The last gear of an actuator drives its screw through a slip clutch, so that a jam can't break anything. This wheel is the clutch's middle member.

Datum: the friction face of the clutch hub's flange, on the screw axis. Distances run forward.

- It meets a hardened pinion of module 1, 13 teeth, shift +0.3, 37 mm away, whose teeth run from -3 to 11 mm.
- A larger gear on the pinion's shaft starts at 11 mm and overlaps this wheel's rim.
- The hub's seat is 23.96 mm across, and the wheel turns on it when the clutch slips.
- Two bronze linings, 30 x 49.6 x 1 mm, lie one on each side and need centring.
- The flange and, with its face at 6 mm, a pressure plate squeeze the stack with 1,450 N. Both are 49 mm across.
- It slips at 5.6 N m, at 163 rpm in grease.

3,000 wheels a year.

A centre distance of 37 mm and a 13-tooth pinion call for 61 teeth at module 1. A shift of -0.3 balances the pinion's +0.3, so the distance stays standard.

Tooth load is low: 5,600 / 30.5 = 184 N. Wear counts for more, since the teeth run against a hardened pinion and the web rubs on bronze. So the wheel is turned and hobbed in 16MnCr5, case-hardened, and its 24 mm bore ground to run on the hub.

The teeth are 12 mm wide, from -2 to 10 mm, 1 mm clear of the neighbouring gear and within the pinion's length on both sides. The 6 mm between flange and plate, less two linings, leaves a 4 mm web.

That web lies in two recesses of 50 mm, 3 mm deep behind and 5 mm in front. They centre the linings and take in the plate and most of the flange, so the clutch adds little length. Between recess and tooth root a rim of about 4 mm remains. There is no keyway, because friction alone drives the hub.

The model, in build123d:

```python
"""Output wheel. It has no key: it drives through the linings of the slip clutch, which its recesses centre.

z = 0 is the wheel's front face and z runs to the rear, so the flange's friction face lies at z = 10.
"""

import math
from build123d import *

LEAD_IN = 0.5
OUT_WHEEL = (1, 61, -0.3)
BACKLASH, PRESSURE_ANGLE = 0.06, 20
HUB_END = 2
HUB_SEAT = 24
HUB_FLANGE_T = 3
RECESS_D = 50
WEB_T = 4
LINING = (30, 49.6, 1)
OUT_W = 12
LAY_PINION_W = 14
LAY_REAR = 2
X_SEAM = 403
X_REAR = X_SEAM + 1
X_OUT = X_REAR - LAY_REAR - (LAY_PINION_W + OUT_W) / 2
X_FLANGE = X_REAR - HUB_END - HUB_FLANGE_T
X_WEB = X_FLANGE - LINING[2] - WEB_T


def polar(r, angle):
    return r * math.cos(math.radians(angle)), r * math.sin(math.radians(angle))


def tip_d(gear):
    module, teeth, shift = gear
    return module * (teeth + 2 + 2 * shift)


OUT_STEPS = [(tip_d(OUT_WHEEL), OUT_W, LEAD_IN, LEAD_IN)]
RECESSES = (X_WEB - X_OUT, X_OUT + OUT_W - X_WEB - WEB_T)


def contour(steps):
    """The corners (radius, z) of a stepped, chamfered round piece."""
    points, z = [], 0
    for d, length, front, rear in steps:
        r = d / 2
        points += [(r - front, z), (r, z + front)] if front else [(r, z)]
        z += length
        points += [(r, z - rear), (r - rear, z)] if rear else [(r, z)]
    return points


def half_section(points):
    with BuildSketch(Plane.XZ) as s:
        Polygon(*points, align=None)
    return s.sketch


def turned(steps, bore=0, mouth=0.3):
    """Half section of a turned piece, with a chamfered bore through it."""
    outside = contour(steps)
    end, r = outside[-1][1], bore / 2
    inside = [(r + mouth, end), (r, end - mouth), (r, mouth), (r + mouth, 0)] if bore else [(0, end), (0, 0)]
    return half_section(outside + inside)


def seat(d, depth, mouth=LEAD_IN):
    """A flat-bottomed bore down from z = 0, with its lead-in."""
    r = d / 2
    with BuildPart() as p:
        revolve(half_section([(0, -depth), (r, -depth), (r, -mouth), (r + mouth, 0), (0, 0)]), Axis.Z)
    return p.part


def teeth(gear, z=0):
    """Involute teeth with round roots; one tooth points along +x."""
    module, count, shift = gear
    alpha = math.radians(PRESSURE_ANGLE)
    pitch_r = module * count / 2
    base, tip, root = pitch_r * math.cos(alpha), tip_d(gear) / 2, pitch_r - module * (1.25 - shift)
    thick = module * (math.pi / 2 + 2 * shift * math.tan(alpha)) - BACKLASH
    start = max(base, root + 0.4 * module)

    def half_angle(r):
        a = math.acos(min(base / r, 1))
        return math.degrees(thick / (2 * pitch_r) + math.tan(alpha) - alpha - math.tan(a) + a)

    radii = [start + (tip - start) * k / 4 for k in range(5)]
    with BuildLine() as tooth:
        Spline(*[polar(r, -half_angle(r)) for r in radii])
        ThreePointArc(polar(tip, -half_angle(tip)), (tip + 0.05, 0), polar(tip, half_angle(tip)))
        Spline(*[polar(r, half_angle(r)) for r in reversed(radii)])
        ThreePointArc(polar(start, half_angle(start)), polar(root, 180 / count), polar(start, 360 / count - half_angle(start)))
    with BuildSketch(Plane.XY.offset(z)) as s:
        make_face([e.rotate(Axis.Z, 360 * k / count) for k in range(count) for e in tooth.edges()])
    return s.sketch


def tooth_gaps(gear, z=0):
    with BuildSketch(Plane.XY.offset(z)) as s:
        Circle(tip_d(gear) / 2 + 1)
        add(teeth(gear), mode=Mode.SUBTRACT)
    return s.sketch


with BuildPart() as p:
    revolve(turned(OUT_STEPS, HUB_SEAT), Axis.Z)
    extrude(tooth_gaps(OUT_WHEEL), OUT_W, mode=Mode.SUBTRACT)
    for face, depth in zip((Rot(180, 0, 0), Pos(0, 0, OUT_W)), RECESSES):
        with Locations(face):
            add(seat(RECESS_D, depth), mode=Mode.SUBTRACT)
            with Locations((0, 0, -depth)):
                add(seat(HUB_SEAT, 1, 0.3), mode=Mode.SUBTRACT)

result = p.part
```
